Design the piece that carries a paper label, 13.6 x 9.8 x 0.2 mm, and its hinged clear window on the front of an 18 mm wide circuit breaker. All heights run down from the upper edge of the case's flat front face: an opening 11.3 x 3.3 mm is centred at 9 mm in the 1.2 mm wall, and the handle's housing starts at 15.2 mm. The case front is two shells that meet in the middle of its width, so each has half of the opening; they close from the sides, with the holder between them. The window's two ears are 14.4 mm apart inside, with 1.3 mm eyes at 13 mm down and 2.6 mm in front of the face; its rim closes to 0.9 mm from the face, and its pane's inner side rises from 1.95 mm at 0.6 mm down to 5.55 mm at 12.2 mm down. The window should stay where it is set and click shut, with shallow dimples in its ears at 5.5 mm down and 2.2 mm out. Yearly need: 1,000,000.

Label, hinge and fixing to the case all go into one moulding of flame-retardant PA6.

A flange 0.8 mm thick lies under the window's rim. On it stands a wedge whose top follows the pane at 17°, with a bed 0.2 mm deep for the card and a ledge at the bottom that keeps it from sliding out. The wedge is hollow behind, with walls of 1.0 to 1.2 mm.

The hinge pegs are 45° cones that stand out 0.6 mm. Their roots are wider than the 1.3 mm eyes, so each ear rides up the cone and stays sprung out by 0.12 mm. That friction holds the window at any angle. Two low cones on the wedge's sides drop into the ears' dimples and make the click.

Two legs with 0.5 mm barbs hook behind the case wall at 9 mm down. They cannot snap in from the front: only 1.25 mm of each leg is free, 0.7 mm thick, and bending it 0.45 mm would strain it by 1.5 x 0.7 x 0.45 / 1.25² = 30%. So the holder is laid sideways into one shell, and the other shell closes over the second leg. The mould needs a slide on each side, which forms a hook and the underside of a peg together.

The part in OpenSCAD (millimetres):

```openscad
// Label holder. X runs across, Y up from the upper edge of the case's front face (heights down are negative), Z out from that face.

$fn = 96;

HALF_WIDTH = 9;
WALL = 1.2;
RIB = 1.1;
DRAFT = 0.6;
PLAY = 0.1;
// legs, caught between the two shells as they close
LEG_OUT = 5.6;
LEG_THICK = 0.75;
LEG_WIDE = 3;
BARB = 0.5;
HOLDER_LEG = -9;
FLANGE = 0.8;
HINGE = [-13, 2.6];
PEG_D = 1.3;
WINDOW_HALF = 8.3;
PANE = 1.1;
CARD = [13.6, 9.8, 0.2];
WINDOW_TOP = [-0.3, 3];
WINDOW_LOW = [-11.9, 6.6];
PEG_LONG = 0.7;
PINCH = 0.12;
NIB = [-5.5, 2.2];
NIB_R = 0.7;
NIB_HIGH = 0.25;
EPS = 0.01;

PANE_SLOPE = atan2(WINDOW_LOW[1] - WINDOW_TOP[1], WINDOW_TOP[0] - WINDOW_LOW[0]);

long = 14.7;
half = WINDOW_HALF - PANE - PLAY;
face = PANE + PLAY;

// [Y, Z] of a point measured down the window's face and under it.
function on_pane(down, under) = [
    WINDOW_TOP[0] - down * cos(PANE_SLOPE) - under * sin(PANE_SLOPE),
    WINDOW_TOP[1] + down * sin(PANE_SLOPE) - under * cos(PANE_SLOPE)
];

// A block from z0, narrowing towards z1, which may lie below z0.
module drafted(half_x, y0, y1, z0, z1) {
    high = abs(z1 - z0);
    size = [2 * half_x, y1 - y0];
    inset = 2 * high * tan(DRAFT);
    translate([0, (y0 + y1) / 2, z0])
        mirror([0, 0, z1 < z0 ? 1 : 0])
            linear_extrude(high, scale = [1 - inset / size[0], 1 - inset / size[1]])
                square(size, center = true);
}

// Extrudes a side profile of corners [Y, Z] to both sides.
module across(points, half_x) {
    rotate([90, 0, 90])
        linear_extrude(2 * half_x, center = true)
            polygon(points);
}

module both_sides() {
    for (side = [0, 1])
        mirror([side, 0, 0])
            children();
}

// Two legs from Z = root that hook behind the shells at Z = catch.
module snap_legs(y, root, seat, catch, out = LEG_OUT, wide = LEG_WIDE) {
    inside = out - LEG_THICK;
    barb = out + BARB;
    intersection() {
        both_sides()
            translate([0, y, 0])
                rotate([90, 0, 0])
                    linear_extrude(2 * wide, center = true)
                        polygon([
                            [inside, root], [inside + 0.1, catch - 1.2], [out - 0.1, catch - 1.2],
                            [barb, catch - 0.3], [barb, catch], [out, catch],
                            [out, seat], [barb, seat], [barb + 0.1, root]
                        ]);
        drafted(8, y - wide / 2, y + wide / 2, root, catch - 2);
    }
}

// A low cone on a side face of the wedge.
module nib(face_x) {
    translate([face_x - PLAY, NIB[0], NIB[1]])
        rotate([0, 90, 0])
            cylinder(h = NIB_HIGH + PLAY, r1 = NIB_R + 2 * PLAY, r2 = NIB_R - 2 * NIB_HIGH);
}

module peg() {
    root = PEG_D / 2 + 2 * PLAY + PINCH;
    translate([half - PLAY, HINGE[0], HINGE[1]])
        rotate([0, 90, 0])
            cylinder(h = PEG_LONG, r1 = root, r2 = root - PEG_LONG);
}

module holder() {
    difference() {
        union() {
            translate([-HALF_WIDTH, -long, 0])
                cube([2 * HALF_WIDTH, long - 0.15, FLANGE]);
            // the wedge on which the card lies
            intersection() {
                across([
                    [-1.8, FLANGE - EPS], on_pane(1.4, face), on_pane(11.9, face),
                    [HINGE[0] - 1.1, HINGE[1] + 0.7], [HINGE[0] - 1.3, FLANGE - EPS]
                ], HALF_WIDTH);
                drafted(half, -long, 0, FLANGE - EPS, 7);
            }
        }
        // the hollow under the wedge
        intersection() {
            across([
                [-2.8, -EPS], [-2.8, 0], on_pane(2.3, face + WALL), on_pane(11, face + WALL),
                [HINGE[0] - 0.1, HINGE[1] + 0.3], [HINGE[0] - 0.3, 0], [HINGE[0] - 0.3, -EPS]
            ], HALF_WIDTH);
            drafted(half - RIB, -long, 0, -EPS, 7);
        }
        // the card stands on a ledge
        across([
            on_pane(0, face + CARD[2]), on_pane(6.4 + CARD[1] / 2, face + CARD[2]),
            on_pane(6.4 + CARD[1] / 2, 0), on_pane(0, 0)
        ], half);
    }
    both_sides() {
        // conical pegs: each keeps an ear of the window sprung out by PINCH, so that it stays where it is set
        peg();
        nib(half);  // the shut window snaps over these
    }
    intersection() {
        snap_legs(HOLDER_LEG, 4, 0, -WALL - 0.05);
        across([[0, -4], on_pane(0, face + 0.5), on_pane(13, face + 0.5), [-long, -4]],
               LEG_OUT + BARB + 0.2);
    }
}

holder();
```
